Where a 6.5 mm plated steel rod enters a plastic sleeve on a walking aid's thigh, a fitting must guide the rod and hold a felt wiper. Heights count from the sleeve's top face. The felt ring, 6 × 9 × 2.5 mm, lies on that face round the rod. Below the face the sleeve is plain for 3 mm, 10.4 mm across, and then has an M12 × 1 thread down to -12 mm. The rod slides and turns at every stride and presses sideways with about 10 N. At its deepest, a bend in the rod begins 23 mm above the face. The fitting is tightened by fingers, rubs on clothing and meets lint; 10,000 a year.

The rod slides dry and lightly loaded, which suits acetal, so guide and wiper housing can be one moulding.

Above the felt, a bore of 6.75 mm guides the rod over 4.5 mm. At 10 N that is 10 / (6.5 × 4.5) = 0.34 MPa, which acetal bears without grease. The felt sits in a 9 mm recess as deep as the ring, closed below by the sleeve's own face, so screwing the collar down traps it. The top ends 7 mm above the sleeve, which leaves 16 mm to the rod's bend.

The lower part is 17 mm across and 15 mm long, 12 mm of it below the sleeve's top, enough to grip and to cover the whole thread. The M12 × 1 is tapped after moulding, so that the core can be pulled straight out. Above it the outside steps down to an 11 mm nose. Shoulder and nose are rounded by 2.2 and 1.2 mm so that they don't catch cloth. The lower rim stands 2.5 mm proud of the sleeve, and cloth that slides up the sleeve would catch on a square edge there. It is rounded by 2 mm, which leaves a ledge of 0.5 mm; a round of 1 mm would leave 1.5 mm. The parting line runs along the top of this round, where the collar is widest.

CAD program (CadQuery, mm):

```python
"""Collar; z = 0 is its top, and the sleeve's top face lies at z = -7."""

import cadquery as cq

ROD_D = 6.5
SLEEVE_D = 12
SLEEVE_PITCH = 1
COLLAR_D, COLLAR_L, COLLAR_NOSE, COLLAR_BLENDS = 17, 19, (11, 4), (1.2, 2.2, 2)  # blends: nose, shoulder, lower rim
SLEEVE_TOP, COLLAR_TAP = 7, 9.5  # the collar is screwed down on the sleeve's top
SLIDE_PLAY = 0.25
WIPER = (6, 9, 2.5)  # felt ring on the rod: bore, outside, length


def collar_moulding():
    r, (nose, high), core, bore = COLLAR_D / 2, COLLAR_NOSE, (SLEEVE_D - SLEEVE_PITCH) / 2, (ROD_D + SLIDE_PLAY) / 2
    gland, roof = WIPER[1] / 2, WIPER[2] - SLEEVE_TOP
    half = cq.Sketch().polygon([
        (bore, 0), (nose / 2, 0), (nose / 2 + 0.1, -high), (r - 0.3, -high), (r, -COLLAR_L),
        (core, -COLLAR_L), (core - 0.14, -SLEEVE_TOP), (gland + 0.03, -SLEEVE_TOP), (gland, roof), (bore + 0.04, roof),
        (bore, 0),
    ])
    for corner, blend in zip(((nose / 2, 0, 0), (r, -high, 0), (r, -COLLAR_L, 0)), COLLAR_BLENDS):
        half = half.reset().vertices(cq.selectors.NearestToPointSelector(corner)).fillet(blend)
    return cq.Workplane("XZ").placeSketch(half.reset()).revolve(360, (0, 0, 0), (0, 1, 0))


foot = cq.Workplane("XY", origin=(0, 0, -COLLAR_L))

# M12 x 1
result = (
    collar_moulding()
    .cut(foot.circle(SLEEVE_D / 2).extrude(COLLAR_TAP))
    .cut(foot.circle((SLEEVE_D - SLEEVE_PITCH) / 2).extrude(COLLAR_TAP + 1.5 * SLEEVE_PITCH))
)
```
